The front sill of a bench milk analyzer closes the case below the paper door and the sample intake, and holds a drip tray.

X is from the middle, Y back from the side panels' front edge, Z up from the bench under the feet.

- Side panels: inner faces at X ±96.
- Case front wall: at Y 92. The case floor's top is at Z 13.5, starting at Y 6.
- The paper door stands above it from Y 30, between X -95.5 and 0. Its front ends at Z 42.5, and its side walls reach down to Z 42.0.
- Drip tray: body 82 x 42 mm and 5 mm deep, with a rim 90 x 50 mm; centred at X 48, Y 63. It must lift out.
- The two front feet's M3 screws come up through the floor at X ±82, Y 20, and need a thread. Each foot carries 50 N.
- It is wiped daily, with about 20 N anywhere, and hands pass over its front edge. 100 a year.

One strip of 1.5 mm steel, laser-cut and folded, makes sill, front, fixing lip and a rear leg. It is 191.4 mm wide, 0.3 mm short of the panels at each end, and powder coated.

- The top lies at Z 42, just under the door. It turns down at Y 3 with an outside radius of 18 mm, so no edge meets the hand.
- The lower lip runs back to Y 27 on the case floor. It holds four pressed-in M3 nuts: two take the feet's screws, which clamp floor and lip together, and two more at X ±66 hold the nose by itself.
- The tray's window is 83 x 43 mm, with 0.5 mm of play all round. The rim covers it by 3.5 mm.
- The rear edge is folded 28.5 mm down, so that it stands on the case floor. A free edge would do left of the window, where 20 N, 70 mm from the bend, gives 1,400/38 = 37 MPa. Right of the window and behind it, strips of 6 and 7 mm would be too weak for 20 N. With 20 N on its rear end, 50 mm out, the right strip alone would see 1,000/2.33 = 430 MPa, and soft sheet steel yields from about 140 MPa. With the fold, the right strip is held at both ends, and 20 N at its middle gives 20 x 50/4 = 250 Nmm, or 250/2.33 = 107 MPa. Behind the window, 20 N on the strip's edge, 6 mm from the fold, gives 120 Nmm, and 10 mm of the strip's length bears that at 120/3.75 = 32 MPa.
- Below Z 29 the fold is only 182 mm wide, to pass the case floor's upturned sides with their nuts and screws. It is bent over a die no wider than 10 mm, as the strip behind the window is so narrow.

The part in CadQuery (millimetres):

```python
"""Nose. The rounded sill; the drip tray hangs in its top, and its rear edge is folded down to stand on the case floor."""

import cadquery as cq

SHEET = 1.5
GAP = 0.3
M3_CLINCH = 4.2
CASE_W = 200
CASE_Z = 12
CHEEK_T = 4
INNER = CASE_W / 2 - CHEEK_T
WALL_Y = 92
PADS = [(x, y) for y in (20, 262) for x in (-82, 82)]
NOSE_Y, NOSE_Z, NOSE_R, NOSE_LIP, NOSE_SCREWS = 3, 42, 16.5, 27, [(x, 13) for x in (-66, 66)]
NOSE_NOTCH = (5, 15.5)  # from the side panel and from the case floor: room for the floor's upturned sides, with their nuts and screws
TRAY = (90, 50)
TRAY_AT = (48, 63)
TRAY_RIM = 4

floor = CASE_Z + SHEET
rear = WALL_Y - GAP
bend = 2 * SHEET  # outside radius of the small bends
nose_bend = NOSE_R + SHEET

# The section of the bent sheet: along the outside, then back along the inside
nose = (
    cq.Workplane("YZ", origin=(GAP - INNER, 0, 0))
    .moveTo(rear, floor)
    .lineTo(rear, NOSE_Z - bend)
    .tangentArcPoint((-bend, bend))
    .lineTo(NOSE_Y + nose_bend, NOSE_Z)
    .tangentArcPoint((-nose_bend, -nose_bend))
    .lineTo(NOSE_Y, floor + bend)
    .tangentArcPoint((bend, -bend))
    .lineTo(NOSE_LIP, floor)
    .lineTo(NOSE_LIP, floor + SHEET)
    .lineTo(NOSE_Y + bend, floor + SHEET)
    .tangentArcPoint((-SHEET, SHEET))
    .lineTo(NOSE_Y + SHEET, NOSE_Z - nose_bend)
    .tangentArcPoint((NOSE_R, NOSE_R))
    .lineTo(rear - bend, NOSE_Z - SHEET)
    .tangentArcPoint((SHEET, -SHEET))
    .lineTo(rear - SHEET, floor)
    .close()
    .extrude(2 * (INNER - GAP))
)

holes = (
    cq.Workplane("XY", origin=(0, 0, floor))
    .pushPoints(PADS[:2] + NOSE_SCREWS)
    .circle(M3_CLINCH / 2)
    .extrude(SHEET)
)

tray_window = (
    cq.Workplane("XY", origin=(*TRAY_AT, NOSE_Z - SHEET))
    .rect(*[v - 2 * TRAY_RIM + 1 for v in TRAY])
    .extrude(SHEET)
    .edges("|Z")
    .fillet(3)
)

# the rear fold's lower corners
notches = (
    cq.Workplane("XZ", origin=(0, rear, floor))
    .pushPoints([(-INNER, 0), (INNER, 0)])
    .rect(*[2 * v for v in NOSE_NOTCH])
    .extrude(SHEET)
    .edges("|Y")
    .fillet(1)
)

result = nose.cut(holes).cut(tray_window).cut(notches)
```
